- Joins the shin tube of a prosthetic leg to the adjustable pyramid on its foot.
- Heights run upward from the centre of the pyramid's dome.
- Pyramid: dome of 25 mm radius, on a flange whose top is at height 15; square top 17 mm across at height 34.5, its corners turned to 20 mm diameter; flanks undercut 14°. Standard M8 set screws, four at 90°, meet the flanks squarely at height 29.3. Tilt is 7° each way.
- Tube: 34 mm outside, 29 mm bore, lower end at height 41, with a 1.4 mm chamfer inside. A 4 mm cross pin, 32 mm long, passes through at height 63.
- A 43 mm sensor housing continues the outline above height 41.
- Load: 1,600 N with 213 N·m of bending, for millions of steps.
- Rain and sweat; as light as the load allows.
- Yearly need: 5,000.

Everything here is round apart from the screw and pin holes, so I turn it from 7075-T6 tube, drill and tap it in a jig, and anodise it.

The lower end is a 43 mm ring with a 28 mm bore, wide enough for the pyramid to lean 7°. A spherical cut of 25 mm radius at its mouth seats on the dome. The screw holes point upward by 14°, square to the flanks, so tightening draws the parts together.

Above the shoulder a 28.9 mm spigot reaches 34 mm into the tube and leaves 0.1 mm on the diameter for adhesive; the cross pin backs up the bond. Bending is worst at the spigot's root. There the bore is only 16 mm, which gives 2,150 mm³ and 213,000 / 2,150 = 99 MPa, and a 1.5 mm fillet eases the corner inside the tube's chamfer. Further up the bore opens to 25 mm, since the tube takes over the load.

CAD program (CadQuery, mm):

```python
"""Ankle receiver."""

import math
import cadquery as cq

DRILL_POINT = 118
BOND = 0.1  # room for adhesive, on the diameter
DOME_R = 25
PYRAMID_W = 17
PYRAMID_TOP = 34.5
FLANK = 14
RECEIVER_D = 43
RECEIVER_BORE = 28
RECEIVER_FOOT = 18.5
TUBE_SEAT, SPIGOT_L, SPIGOT_BORE, SPIGOT_THROAT, SPIGOT_FILLET = 41, 34, 25, 16, 1.5
CROSS_PIN_D = 4
CROSS_PIN_Z = 22
GRIP_Z = 29.3
GRIP_D = 8
GRIP_R = PYRAMID_W / 2 - (PYRAMID_TOP - GRIP_Z) * math.tan(math.radians(FLANK))
GRIP_RUN = (RECEIVER_D / 2 - GRIP_R) / math.cos(math.radians(FLANK))
TUBE_D = 34
TUBE_WALL = 2.5
TUBE_BORE = TUBE_D - 2 * TUBE_WALL


def drill(d, depth, tap=0, tap_depth=0):
    """What drill and tap take out, from the origin up along z."""
    mouth = tap or d
    points = [(0, -0.5), (mouth / 2, -0.5)]
    if tap:
        points += [(tap / 2, tap_depth), (d / 2, tap_depth)]
    points += [(d / 2, depth), (0, depth + point_length(d))]
    return cq.Workplane("XZ").polyline(points).close().revolve(360, (0, 0), (0, 1))


def point_length(d):
    return d / 2 / math.tan(math.radians(DRILL_POINT / 2))


spigot, top = TUBE_BORE - BOND, TUBE_SEAT + SPIGOT_L
receiver = (
    cq.Workplane("XZ")
    .moveTo(RECEIVER_BORE / 2, RECEIVER_FOOT)
    .lineTo(RECEIVER_D / 2 - 2, RECEIVER_FOOT)
    .lineTo(RECEIVER_D / 2, RECEIVER_FOOT + 2)
    .lineTo(RECEIVER_D / 2, TUBE_SEAT - 0.4)
    .lineTo(RECEIVER_D / 2 - 0.4, TUBE_SEAT)
    .lineTo(spigot / 2 + SPIGOT_FILLET, TUBE_SEAT)
    .tangentArcPoint((spigot / 2, TUBE_SEAT + SPIGOT_FILLET), relative=False)
    .lineTo(spigot / 2, top - 0.8)
    .lineTo(spigot / 2 - 0.8, top)
    .lineTo(SPIGOT_BORE / 2, top)
    .lineTo(SPIGOT_THROAT / 2, TUBE_SEAT + 5)
    .lineTo(SPIGOT_THROAT / 2, PYRAMID_TOP + 3)
    .lineTo(RECEIVER_BORE / 2, PYRAMID_TOP + 1)
    .close()
    .revolve(360, (0, 0), (0, 1))
    .cut(cq.Workplane("XY").sphere(DOME_R))
)

# grip screws, square to the flanks of the pyramid
reach = GRIP_RUN + 1.5
grip_hole = (
    drill(6.8, 15, GRIP_D, 13)
    .rotate((0, 0, 0), (0, 1, 0), FLANK - 90)
    .translate((
        GRIP_R + reach * math.cos(math.radians(FLANK)),
        0,
        GRIP_Z - reach * math.sin(math.radians(FLANK)),
    ))
)
for k in range(4):
    receiver = receiver.cut(grip_hole.rotate((0, 0, 0), (0, 0, 1), 90 * k))

# cross pin, through both walls of the spigot
pin_hole = (
    drill(CROSS_PIN_D, TUBE_BORE + 1)
    .rotate((0, 0, 0), (1, 0, 0), 90)
    .translate((0, TUBE_BORE / 2, TUBE_SEAT + CROSS_PIN_Z))
)
receiver = receiver.cut(pin_hole)

result = receiver
```
